This part holds a drone's motor seat on a horizontal tube. We build 480 a year.

Take the datum where the tube's axis meets the rotor's axis: x outboard along the tube, z toward the propeller.
- The tube is 31.96 mm in diameter.
- An upright plate closes the inboard end at x = -46. A 3 mm dowel stands 4 mm out of it at y = 13, z = 15 and must set the rotor axis upright.
- A lamp cap starts at x = 30.
- The motor seat's flat underside lies at z = 22 and is 52 mm wide, with M3 threads at x = -38 and 11, y = ±23.
- A second motor's clamp sits upside down on a tube at z = -92.

The rotor pulls or pushes along z with up to 190 N and twists about z with 7 N m. Expect vibration, rain and spray. The motor must come off the tube for service.

Flange, ring and lugs run straight along the tube, and 480 a year repay a die. I therefore extrude the section in 6061-T6, saw it to 76 mm, bore it to 32 mm and slit it last, so that the bore is cut while the ring is still closed.

The ring is 40 mm outside, a 4 mm wall. Its 76 mm length turns the 7 N m into a couple of only about 90 N on the tube. Three M3 screws draw a 2 mm slit shut on the side away from the motor, and a cross slit parts the gripping side into two bands.

The 4 mm flange matches the seat's width and takes its four screws. The dowel hole is 3.1 mm. Its 0.1 mm of play at 19.8 mm from the tube's axis lets the rotor lean by about 0.15 degrees either way. The 34 mm waist leaves over 2 mm of metal round that hole.

The model, in CadQuery:

```python
"""Motor clamp."""

import cadquery as cq

CLEAR = {3: 3.4, 4: 4.5, 5: 5.5, 6: 6.6, 8: 9}
LEAD = 0.5  # lead-in chamfer of bores and spigots
MOTOR_R = 750
TUBE_D = 32
TIP_R = 692
TIP_T = 12
DOWEL_HOLE = 3.1
DOWEL_DEPTH = 5.5
POD_DOWEL_Y = 13
POD_DOWEL_Z = 15
CLAMP_D, CLAMP_FROM, CLAMP_TO = 40, TIP_R + TIP_T - MOTOR_R, 30
FLANGE_T, CLAMP_WAIST = 4, 34
LUG_W, LUG_Z, LUG_FROM, LUG_TO, SLIT_W = 14, -35, -37, 24, 2
PINCH_X, PINCH_Z = (-30, -7, 16), -27
BAND_X, BAND_W, BAND_Z = -19, 1.5, 6  # a cross slit parts the clamp into two bands
WEEP_X, WEEP_D = (-6, 12), 2
SEAT_Z = 22
SEAT_W = 52
SEAT_SCREWS = [(x, y) for x in (-38, 11) for y in (-23, 23)]


def clamp_body():
    """The extruded section of the motor clamp, without its bore."""
    length = CLAMP_TO - CLAMP_FROM

    def bar(width, height, z):
        return cq.Workplane("XY", origin=(CLAMP_FROM, 0, z)).box(
            length, width, height, centered=(False, True, False)
        )

    return (
        cq.Workplane("YZ", origin=(CLAMP_FROM, 0, 0))
        .circle(CLAMP_D / 2)
        .extrude(length)
        .union(bar(SEAT_W, FLANGE_T, SEAT_Z - FLANGE_T))
        .union(bar(CLAMP_WAIST, 16, SEAT_Z - 16))
        .union(bar(LUG_W, 20, LUG_Z))
        .edges("|X")
        .filter(lambda e: abs(e.Center().y) < CLAMP_WAIST / 2 + 1)
        .fillet(0.8)
    )


LUG_STEP_Z, LUG_STEP_R = -CLAMP_D / 2 - 1, 5.5


def lug_steps():
    """The lugs are cut back at both ends."""
    return (
        cq.Workplane("XZ")
        .pushPoints([(LUG_FROM - 15, LUG_STEP_Z - 15), (LUG_TO + 15, LUG_STEP_Z - 15)])
        .rect(30, 30)
        .extrude(LUG_W, both=True)
        .edges("|Y")
        .fillet(LUG_STEP_R)
    )


bore = cq.Workplane("YZ").circle(TUBE_D / 2).extrude(100, both=True)
slit = cq.Workplane("XY").box(200, SLIT_W, -LUG_Z).translate((0, 0, LUG_Z / 2))
band_slit = cq.Workplane("XY").box(BAND_W, SEAT_W, 50).translate((BAND_X, 0, BAND_Z - 25))
weeps = (
    cq.Workplane("XZ")
    .pushPoints([(x, 0) for x in WEEP_X])
    .circle(WEEP_D / 2)
    .extrude(SEAT_W, both=True)
)
dowel = (
    cq.Workplane("YZ", origin=(CLAMP_FROM, POD_DOWEL_Y, POD_DOWEL_Z))
    .circle(DOWEL_HOLE / 2)
    .extrude(DOWEL_DEPTH)
)
pinch = cq.Workplane("XZ").pushPoints([(x, PINCH_Z) for x in PINCH_X])
pinch_clear = pinch.circle(CLEAR[3] / 2).extrude(LUG_W)
pinch_tap = pinch.circle(3 / 2).extrude(-LUG_W)
seat_screws = (
    cq.Workplane("XY")
    .pushPoints(SEAT_SCREWS)
    .circle(CLEAR[3] / 2)
    .extrude(50, both=True)
)

clamp = (
    clamp_body()
    .cut(bore)
    .faces("<X")
    .edges("%CIRCLE")
    .filter(lambda e: abs(e.radius() - TUBE_D / 2) < 0.01)
    .chamfer(LEAD)
    .cut(lug_steps())
    .cut(slit)
    .cut(band_slit)
    .cut(weeps)
    .cut(dowel)
    .cut(pinch_clear)
    .cut(pinch_tap)
    .cut(seat_screws)
)

result = clamp
```
